Drive for tilting a robot's wrist passes along the forearm through this part. It joins two turned steel end pieces whose shoulders stand 1,438 mm apart; each has a spigot 20 mm long, to be sized to suit. Bearings on the end pieces are 1,513 mm apart. The assembly turns at up to 1,800 rpm and carries at most 54 N m. A second shaft of about 0.6 kg/m, with a 26 mm bearing and a 0.3 kg joint at its middle, turns inside it at 2,870 rpm. A 0.1 kg aluminium ring, glued into the bore near mid-length, holds that bearing. Fixed bores of 62 mm surround both ends. It must not whirl at either speed. The yearly need is 300.

Torque hardly matters here: 54 N m gives under 5 MPa of shear. Whirling sets the size, and for that a tube should be as wide as the room allows with a thin wall.

Drawn tube, 57.15 mm outside with a 2.4 mm wall, turns inside the 62 mm bores with 2.4 mm all round. It weighs 3.24 kg/m and has a second moment of 155,000 mm⁴. On bearings 1,513 mm apart it whirls at about 4,130 rpm alone, and near 3,550 with the inner shaft, its joint and the ring round its bearing. That is 1.24 times the faster shaft's speed, so no middle bearing is needed outside the tube.

S355 welds well to the end pieces. The tube is sawn square to 1,438 mm, the distance between their shoulders, and its 52.35 mm bore fits over their spigots. The ring for the inner shaft's bearing is glued in first, before the end pieces close the tube. The bearing seats are ground after welding, so the tube itself needs no machining.

CAD program (build123d, mm):

```python
"""Pitch tube."""

from collections import namedtuple
from math import radians, sin, tan
from build123d import *

Mitre = namedtuple("Mitre", "module teeth face bore front back hub step mount")  # lengths from the cones' apex; mount: behind its shim
FOREARM = 1500
LEAD_IN = 0.6
GEARBOX_FLOOR = -84
PITCH_TUBE = (57.15, 2.4)
LARGE_MITRE = Mitre(2.5, 30, 13, 40, 31, 41, 56, 50, 56)
TUBE_SEAT = 25
TUBE_STUB = 70
WAYS = {"+X": ((0, 1, 0), (1, 0, 0)), "-X": ((0, -1, 0), (-1, 0, 0)), "+Y": ((1, 0, 0), (0, 1, 0)),
        "-Y": ((1, 0, 0), (0, -1, 0)), "+Z": ((1, 0, 0), (0, 0, 1)), "-Z": ((1, 0, 0), (0, 0, -1))}
ORIGIN = Location()


def facing(way, x=0, y=0, z=0):
    """A work plane that looks that way."""
    return Location(Plane((x, y, z), x_dir=WAYS[way][0], z_dir=WAYS[way][1]))


def rounded_wire(corners, radii, flowing=False):
    arcs = []
    for k, (corner, r) in enumerate(zip(corners, radii)):
        a, b = (corners[k - 1] - corner).normalized(), (corners[(k + 1) % len(corners)] - corner).normalized()
        half = radians(a.get_angle(b)) / 2
        arcs.append([corner + a * (r / tan(half)), corner + (a + b).normalized() * (r / sin(half) - r), corner + b * (r / tan(half))] if r else [corner])
    edges = []
    for corner, arc, following in zip(corners, arcs, arcs[1:] + arcs[:1]):
        if len(arc) > 1:
            edges.append(Edge.make_bezier(arc[0], *(end + (corner - end) * 0.55 for end in arc[::2]), arc[2]) if flowing else Edge.make_three_point_arc(*arc))
        edges.append(Edge.make_line(arc[-1], following[0]))
    return Wire(edges)


def outline(points):
    """A sketch through (x, y) or (x, y, corner radius)."""
    return Face(rounded_wire([Vector(*p[:2]) for p in points], [p[2] if len(p) > 2 else 0 for p in points]))


def turned(profile, at=ORIGIN, mode=Mode.ADD):
    """Revolves a profile of (radius, z) or (radius, z, corner radius)."""
    plane = Plane(at)
    revolve(at * facing("-Y") * outline(profile), Axis(plane.origin, plane.z_dir), mode=mode)


def stepped(z0, outside, inside=(), edge=LEAD_IN, root=0):
    """The profile of a turned piece from z0 up: steps (diameter, up to z) outside and inside, with its edges chamfered, and a radius at the root of its shoulders."""
    def side(steps):
        starts = [z0] + [z for _, z in steps]
        return [(d / 2, z) for (d, end), start in zip(steps, starts) for z in (start, end)]
    corners = [Vector(*p) for p in side(outside) + side(inside or [(0, outside[-1][1])])[::-1]]
    profile = []
    for k, corner in enumerate(corners):
        a, b = corners[k - 1] - corner, corners[(k + 1) % len(corners)] - corner
        broken = corner.X > 0 and b.cross(a).Z > 0 and min(a.length, b.length) > 2.6 * edge > 0
        points = [corner + a.normalized() * edge, corner + b.normalized() * edge] if broken else [corner]
        radius = [root] if root and b.cross(a).Z < 0 else []
        profile += [(round(p.X, 4), round(p.Y, 4), *radius) for p in points]
    return profile


def plain_turned(profile):
    with BuildPart() as piece:
        turned(profile)
    return piece.part


TUBE_TIPS = (GEARBOX_FLOOR - TUBE_SEAT, FOREARM - LARGE_MITRE.front)
PITCH_TUBE_LENGTH = TUBE_TIPS[1] - TUBE_TIPS[0] - 2 * TUBE_STUB
size = PITCH_TUBE
length = PITCH_TUBE_LENGTH

result = plain_turned(stepped(0, [(size[0], length)], [(size[0] - 2 * size[1], length)], edge=0))
```
